Fingers, cables and hoses must stay out of a robot's shoulder chain. This piece surrounds the drive on one side plate; a flat lid, screwed to it 25 mm from that plate, closes it. Two a year.

Datum: shoulder axis on the plate's inner face; x rearward, z up, mm.
- Chain: 13.5 wide, its middle 13 from the plate. It sweeps radius 49.7 about (0,0) and 27 about (10.4,-99.2).
- Idler: Ø26 at (56.3,-55.4) when slack, on a Ø10 post. It shifts 17 towards the chain, 7° off level.
- Through the plate comes a Ø33 shaft at (0,0), turning. At (10.4,-99.2) a Ø44 flange turns in the plate's bore and ends 1 mm short of the inner face; its screw heads sweep Ø39 and stand 3 mm out. The flange goes in from the chain's side, after this piece.
- M3 threads in the plate: (4.5,25.6), (-25.1,6.7), (10.4,-61.2).
- Two Ø7 screw heads stand on the plate at (32.4,-61.1) and (-11.6,-61.1).
- Outside, a crossbar of the arm sweeps over the top and down the front at radius 62.5 about (0,0). A fixed bar has its nearest corner at (-40.1,-55.5).

It carries no load but knocks. Some chain oil.

The outline follows three circles and the depth is 25 mm. At two a year that is a job for sintered PA12, which also stands chain oil. Folded sheet can't follow the curve in one piece.

It is a tray with 2 mm floor and walls. Inside, the radii are 51.5 mm round the large sprocket, 30 mm round the small one and 15 mm round the idler. The chain therefore clears the wall by at least 1.8 mm and the slack idler by 2 mm. As the idler tightens it moves inwards, away from the wall.

The floor closes round the shaft with 1 mm of play, in a hole of 35 mm. A hole of 46 mm lets the flange through at assembly, and then clears its screw heads by 3.5 mm. A slot 10.6 mm wide lets the idler's post travel its 17 mm. Three screws hold the floor to the plate, and two 8 mm holes clear the screw heads already there.

Three round ears outside the wall take the lid's tapping screws, so no screw stands in the chain's way. The front upper ear reaches radius 59 and clears the arm's crossbar by 3.5 mm; the front wall clears the fixed bar by 2.1 mm.

The model, in FreeCAD:

```python
"""Chain guard. The plate's inner face is z = 0, and the tray stands from it toward -z. x is rearward; y is up, the brief's z."""

import math
import FreeCAD as App
import Part
from FreeCAD import Vector

CLEAR = {3: 3.4, 4: 4.5, 5: 5.5, 6: 6.6}
COUNTERBORE = {3: 6.5, 4: 8, 5: 9.5}
TAPPING_PILOT = 2.3
BIG = dict(d=98, length=60, ring=88, screw=4, flange=44, proud=2, bolts=32, pilot=18, deep=7, spigot=54, throat=48)  # the shoulder's motor
ROLLER_CHAIN = dict(pitch=9.525, roller=6.35, inside=5.72, link=8.53, outside=10.73, pin=(3.28, 13.5), plate=8.26)  # ISO 606 06B-1: breaks at 8.9 kN, may work at 1.9
BEARINGS = {"6802": (15, 24, 5), "6801": (12, 21, 5), "688": (8, 16, 5), "625": (5, 16, 5), "6806": (30, 42, 7), "6000": (10, 26, 8), "F6800": (10, 19, 5)}
CHEEK_Y = 29
SHOULDER = (-110, 375)
SHOULDER_TEETH, SHOULDER_LINKS, SHOULDER_CHAIN_Y, SHOULDER_LEAN = (15, 30), 44, -16, 6  # 2:1; the shoulder's 38 and 76 N m pull 830 and 1670 N
LARGE_SPROCKET = dict(tips=95, tooth=5, bore=33.1, bolts=46, holes=(62, 12))  # holes: circle and size
CHAIN_GUARD = dict(radii=(53.5, 32, 17), wall=2, width=25, ear=7, play=1)  # radii: round the large sprocket, the small one and the idler; play: round what turns in it
SPROCKET_SEAT = CHEEK_Y + 1 + SHOULDER_CHAIN_Y + LARGE_SPROCKET["tooth"] / 2
SHOULDER_SHAFT = dict(outer=[(30.01, 8), (33, SPROCKET_SEAT), (56, 8), (33, 52 - SPROCKET_SEAT), (30.01, 8)], inner=[(10, 76)])
IDLER_BORE, IDLER_D, IDLER_W = BEARINGS["6000"]
IDLER_ALONG = 48
IDLER_TRAVEL = 17
Z = Vector(0, 0, 1)


def polar(r, angle, centre=(0, 0)):
    return centre[0] + r * math.cos(math.radians(angle)), centre[1] + r * math.sin(math.radians(angle))


def circle_of(d, count, start=0, centre=(0, 0)):
    return [polar(d / 2, start + 360 * k / count, centre) for k in range(count)]


def turned(point, angle, centre=(0, 0)):
    return polar(math.hypot(*point), angle + math.degrees(math.atan2(point[1], point[0])), centre)


def shifted(points, by):
    return [(x + by[0], y + by[1]) for x, y in points]


def rods(starts, way, d, length):
    return [Part.makeCylinder(d / 2, length, p, way) for p in starts]


def at_z(points, z):
    return [Vector(x, y, z) for x, y in points]


def band_face(circles):
    """The face inside a band laid anticlockwise round circles (x, y, r); a negative r is a hollow corner."""
    pairs = list(zip(circles, circles[1:] + circles[:1]))
    normals = [math.degrees(math.atan2(b[1] - a[1], b[0] - a[0]) - math.acos((a[2] - b[2]) / math.dist(a[:2], b[:2]))) for a, b in pairs]
    edges = []
    for (a, b), into, out in zip(pairs, normals, normals[1:] + normals[:1]):
        sweep = (out - into) % 360 if b[2] > 0 else -((into - out) % 360)
        start, end = at_z([polar(a[2], into, a), polar(b[2], into, b)], 0)
        edges.append(Part.LineSegment(start, end).toShape())
        edges.append(Part.Arc(*at_z([polar(b[2], into + sweep * f, b) for f in (0, 0.5, 1)], 0)).toShape())
    return Part.Face(Part.Wire(edges))


def pitch_radius(band, teeth):
    """A chain's links are chords of the pitch circle; a belt lies along it."""
    return band["pitch"] / 2 / (math.sin(math.pi / teeth) if "roller" in band else math.pi / teeth)


def band_layout(band, wheels, count):
    """For a belt or chain of count pitches: the centre distance, the lean of its runs in degrees, and a run's length in pitches."""
    r1, r2 = [pitch_radius(band, n) for n in wheels]
    centres = count * band["pitch"] / 3
    for _ in range(30):
        lean = math.degrees(math.asin((r1 - r2) / centres))
        run = (count - wheels[0] * (0.5 + lean / 180) - wheels[1] * (0.5 - lean / 180)) / 2
        centres = run * band["pitch"] / math.cos(math.radians(lean))
    return centres, lean, run


def edge_point(a, b, along, off):
    """A point off the straight that leads from circle a to circle b of a band's outline, so far along from b."""
    normal = math.degrees(math.atan2(b[1] - a[1], b[0] - a[0]) - math.acos((a[2] - b[2]) / math.dist(a[:2], b[:2])))
    return turned((b[2] + off, -along), normal, b[:2])


SHOULDER_DRIVE = (ROLLER_CHAIN, SHOULDER_TEETH, SHOULDER_LINKS)
SHOULDER_CENTRES, SHOULDER_RUN_LEAN, _ = band_layout(*SHOULDER_DRIVE)
SHOULDER_MOTOR = polar(SHOULDER_CENTRES, SHOULDER_LEAN - 90, SHOULDER)
IDLER_ANGLE = SHOULDER_LEAN + SHOULDER_RUN_LEAN  # square to the chain's rear run
IDLER_AT = turned((pitch_radius(ROLLER_CHAIN, SHOULDER_TEETH[1]) + (ROLLER_CHAIN["plate"] + IDLER_D) / 2, -IDLER_ALONG), IDLER_ANGLE, SHOULDER)
CASE_MOTOR, CASE_IDLER = shifted([SHOULDER_MOTOR, IDLER_AT], (-SHOULDER[0], -SHOULDER[1]))  # the chain guard is drawn about the shoulder
CASE_ROUNDS = [(*at, r) for at, r in zip([(0, 0), CASE_MOTOR, CASE_IDLER], CHAIN_GUARD["radii"])]
CHAIN_GUARD_HOLES = [polar(26, 80), polar(26, 165), polar(38, 90, CASE_MOTOR)]
CHAIN_LID_HOLES = [polar(r + CHAIN_GUARD["wall"], angle, at) for (*at, r), angle in zip(CASE_ROUNDS, (190, 210))] + [edge_point(CASE_ROUNDS[2], CASE_ROUNDS[0], 48, CHAIN_GUARD["wall"])]


def chain_guard_side(hub, depth):
    """The guard's floor or its lid, which closes round the shoulder shaft, the idler's post and a hub on the motor's axis."""
    play = CHAIN_GUARD["play"]
    down = Z * -depth
    side = band_face(CASE_ROUNDS).extrude(down)
    side = side.multiFuse(rods(at_z(CHAIN_LID_HOLES, 0), -Z, CHAIN_GUARD["ear"], depth)).removeSplitter()
    openings = rods([Vector(0, 0, 0)], -Z, SHOULDER_SHAFT["outer"][1][0] + 2 * play, depth)
    openings += rods(at_z([CASE_MOTOR], 0), -Z, hub + 2 * play, depth)
    slot_ends = [CASE_IDLER, polar(-IDLER_TRAVEL, IDLER_ANGLE, CASE_IDLER)]
    openings.append(band_face([(*at, (IDLER_BORE + 0.6) / 2) for at in slot_ends]).extrude(down))
    return side.cut(openings)


wall, width = CHAIN_GUARD["wall"], CHAIN_GUARD["width"]
# a tray on the side plate's inner face, round both sprockets, both runs and the idler
guard = chain_guard_side(BIG["flange"], width)
inside = band_face([(x, y, r - wall) for x, y, r in CASE_ROUNDS]).extrude(Z * -width)
guard = guard.cut(inside.translated(Z * -wall))
bores = rods(at_z(CHAIN_GUARD_HOLES, 0), -Z, CLEAR[3], wall)
bores += rods(at_z(circle_of(BIG["ring"], 6, 0, CASE_MOTOR)[1:3], 0), -Z, COUNTERBORE[4], wall)
bores += rods(at_z(CHAIN_LID_HOLES, -width), Z, TAPPING_PILOT, 9)
guard = guard.cut(bores).removeSplitter()

result = guard
Part.show(result)
```
